If a robot's waist overruns, this piece on the turning side hits a post on the fixed base. The post is meant to bend and be replaced; this piece and the casting that holds it are not.

Depths are measured down from the casting's face, 285 mm from the waist axis:
- Upward from the face runs a 34 mm H7 bore in ductile iron, 51 deep, its mouth chamfered out to 35.6 mm, with an M12 thread behind it that takes 21 mm of screw.
- The post, 54 mm across its soft sleeve, stands on the same radius. Its top is 23 mm below the face.
- Contact should come at about 171° of turn from straight ahead, with the post straight behind.
- Fixed parts pass 77 mm below the face.
- The post gives way at 37 kN, sideways.

150 a year, indoors.

The nose is 38 mm in diameter. With the 54 mm sleeve, the two centres are 46 mm apart at contact, which is 9° on a 285 mm radius, so they meet at 171°.

It reaches 42 mm down and overlaps the post by 19 mm, with 35 mm left above the fixed parts. A longer nose would only raise the bending. The push acts about 32 mm below the face: 37 kN × 32 mm = 1.2 kN m. At the root, 34 mm with a 13.5 mm hole, that makes about 320 MPa. Mild steel would yield, so I turn it from heat-treated 42CrMo4, good for about 650.

The spigot is 50 mm long, 1 mm short of the bore, so the shoulder seats first. I leave the shoulder's edge sharp: a 0.8 mm chamfer would end the flat at 36.4 mm and the bore's mouth is 35.6, which would leave a ring 0.4 mm wide, or 45 mm². A fully tightened class 12.9 M12 pulls about 70 kN, so that ring would see some 1,550 MPa, and ductile iron bears about 600. Sharp out to 38 mm, the shoulder seats on 139 mm², at about 500 MPa. One M12 × 100 screw runs up the middle, its head in a recess 14 mm deep, where the post can't strike it.

The model, in build123d:

```python
"""Stop pin, drawn upside down: z = 0 is the casting's face, and +Z points down from it, along the nose."""

from collections import namedtuple
from math import asin, atan2, cos, hypot, pi, sin
from build123d import *

DRAFT = 1.5
LEAD_IN = 0.8
EDGE_BREAK = 0.5
SLIP = 0.04
CLEAR = {3: 3.4, 4: 4.5, 5: 5.5, 6: 6.6, 8: 9, 10: 11, 12: 13.5, 16: 17.5, 20: 22}
ROUND = "round"
Rim = namedtuple("Rim", "name plane face hole size", defaults=(False, EDGE_BREAK))


def outline(*rows):
    """A face, counter-clockwise. A row is a corner (x, y), a rounded one (x, y, r), or a circle that it wraps (x, y, r, ROUND)."""
    wraps = [row[2] if len(row) == 4 else 0 for row in rows]
    ways = []
    for a, b, ra, rb in zip(rows, rows[1:] + rows[:1], wraps, wraps[1:] + wraps[:1]):
        ways.append(atan2(b[1] - a[1], b[0] - a[0]) - asin((rb - ra) / hypot(b[0] - a[0], b[1] - a[1])))
    bends = []
    for row, wrap, come, go in zip(rows, wraps, ways[-1:] + ways[:-1], ways):
        centre, r, turn = Vector(row[:2]), wrap, (go - come) % (2 * pi)
        if not wrap:
            turn = (turn + pi) % (2 * pi) - pi
            r = (row[2] if len(row) == 3 else 0) * (1 if turn > 0 else -1)
            centre += Vector(-sin(come + turn / 2), cos(come + turn / 2)) * (r / cos(turn / 2))
        bends.append([centre + Vector(sin(a), -cos(a)) * r for a in (come, come + turn / 2, come + turn)])
    edges = []
    for bend, following in zip(bends, bends[1:] + bends[:1]):
        if (bend[0] - bend[2]).length > 1e-6:
            edges.append(Edge.make_three_point_arc(*bend))
        edges.append(Edge.make_line(bend[2], following[0]))
    return Face(Wire(edges))


def prism(face, z0, z1, plane=Plane.XY, edge=0):
    """The face from z0 to z1 along the plane's normal, without draft; edge rounds both ends."""
    with BuildPart() as p:
        extrude(plane.offset(z0) * face, amount=z1 - z0, dir=plane.z_dir)
        if edge:
            ends = p.edges().group_by(Axis(plane.origin, plane.z_dir))
            fillet(ends[0] + ends[-1], edge)
    return p.part


def boss(face, z0, z1, edge=0, taper=DRAFT, plane=Plane.XY):
    """The face at z0, drawn out to z1 along the plane's normal with draft; edge rounds that end."""
    way, root = plane.z_dir * (1 if z1 > z0 else -1), plane.offset(z0)
    with BuildPart() as p:
        extrude(root * face, amount=abs(z1 - z0), dir=way)
        draft([f for f in p.faces() if abs(f.normal_at().dot(way)) < 0.5], Plane(root.origin, z_dir=way), taper)
        if edge:
            fillet(p.edges().group_by(Axis(root.origin, way))[-1], edge)
    return p.part


def turned(rows, plane=Plane.XY):
    """A solid of revolution about the plane's normal, from rows (diameter, z)."""
    section = Face(Wire.make_polygon([(d / 2, 0, z) for d, z in rows]))
    return plane * Solid.revolve(section, 360, Axis.Z)


def seat_cuts(seats):
    """Each seat's cut; that of a fit starts with its lead-in."""
    cuts = []
    for s in seats:
        mouth = [(0, 0), (s.d + 2 * LEAD_IN, 0), (s.d, LEAD_IN)] if s.fit else [(0, 0), (s.d, 0)]
        cuts.append(turned(mouth + [(s.d, s.depth), (0, s.depth)], Plane(s.at, z_dir=s.way)))
    return cuts


def drill_size(hole):
    """A reamed hole is drilled under its size."""
    return hole.d - (0.2 if hole.d <= 13 else 0.5) if hole.ream else hole.d


def drill_cuts(holes):
    """Each hole with the drill's point; threads are plain, at the major diameter."""
    cuts = []
    for h in holes:
        mouth = [(0, -0.3), (h.tap, -0.3), (h.tap, h.thread), (h.d, h.thread)] if h.tap else [(0, -0.3), (h.d, -0.3)]
        if h.sink:
            mouth[1:2] = [(h.sink + 0.6, -0.3), (h.tap or h.d, (h.sink - (h.tap or h.d)) / 2)]
        floor = [(h.d, h.depth), (drill_size(h), h.depth)] if h.ream else [(h.d, h.depth)]
        cuts.append(turned([*mouth, *floor, (0, h.depth + 0.3 * drill_size(h))], Plane(h.at, z_dir=h.way)))
    return cuts


def slot_face(slot):
    ends = [(way * (slot.long - slot.wide) / 2, 0, slot.wide / 2, ROUND) for way in (1, -1)]
    return Plane(slot.at, x_dir=slot.along, z_dir=slot.way), outline(*ends)


def slot_mouth(slot):
    return Rim("dowel slot", *slot_face(slot), True)


def rim_cut(rim):
    """What the chamfer takes off."""
    wider, deep = Face(rim.face.outer_wire().offset_2d(rim.size)), 2 * rim.size
    if rim.hole:
        return boss(wider, 0, deep, taper=45, plane=rim.plane)
    return prism(Face(wider.outer_wire().offset_2d(rim.size)), 0, deep, rim.plane) - boss(wider, deep, 0, taper=45, plane=rim.plane)


def machined(casting, seats, holes=(), slots=(), rims=()):
    with BuildPart() as p:
        add(casting)
        for cut in seat_cuts(seats):
            add(cut, mode=Mode.SUBTRACT)
        slotted = [prism(face, 0, slot.depth, plane) + rim_cut(slot_mouth(slot)) for slot in slots for plane, face in [slot_face(slot)]]
        if cuts := [*drill_cuts(holes), *slotted, *map(rim_cut, rims)]:
            add(cuts, mode=Mode.SUBTRACT)
    return p.part


PIN_SPIGOT = (34, 50)
Round = namedtuple("Round", "outside inside", defaults=((),))
C = LEAD_IN
SINK_M12 = 20


def step_up(d, z):
    return [(d - 2 * C, z), (d, z + C)]


def stop(nose, spigot, head):
    """A stop that stands on z = 0, with a spigot under it and a screw through it; nose: its rows above the spigot."""
    fit, deep, long = spigot[0] - SLIP, -spigot[1], nose[-1][1]
    return Round([*step_up(fit, deep), (fit, 0), *nose], [(CLEAR[12], deep), (CLEAR[12], head), (SINK_M12, head), (SINK_M12, long)])


STOP_D = 38
STOP_HEAD = 28
STOP_PIN = stop([(STOP_D, 0), (STOP_D, 39), (STOP_D - 6, 42)], PIN_SPIGOT, STOP_HEAD)  # the shoulder stays sharp, for its seat round the bore's mouth is narrow
shape = STOP_PIN
seats = ()
holes = ()
rims = ()

outside, inside = shape

result = machined(turned([*outside, *(inside[::-1] or [(0, outside[-1][1]), (0, outside[0][1])])]), seats, holes, rims=rims)
```
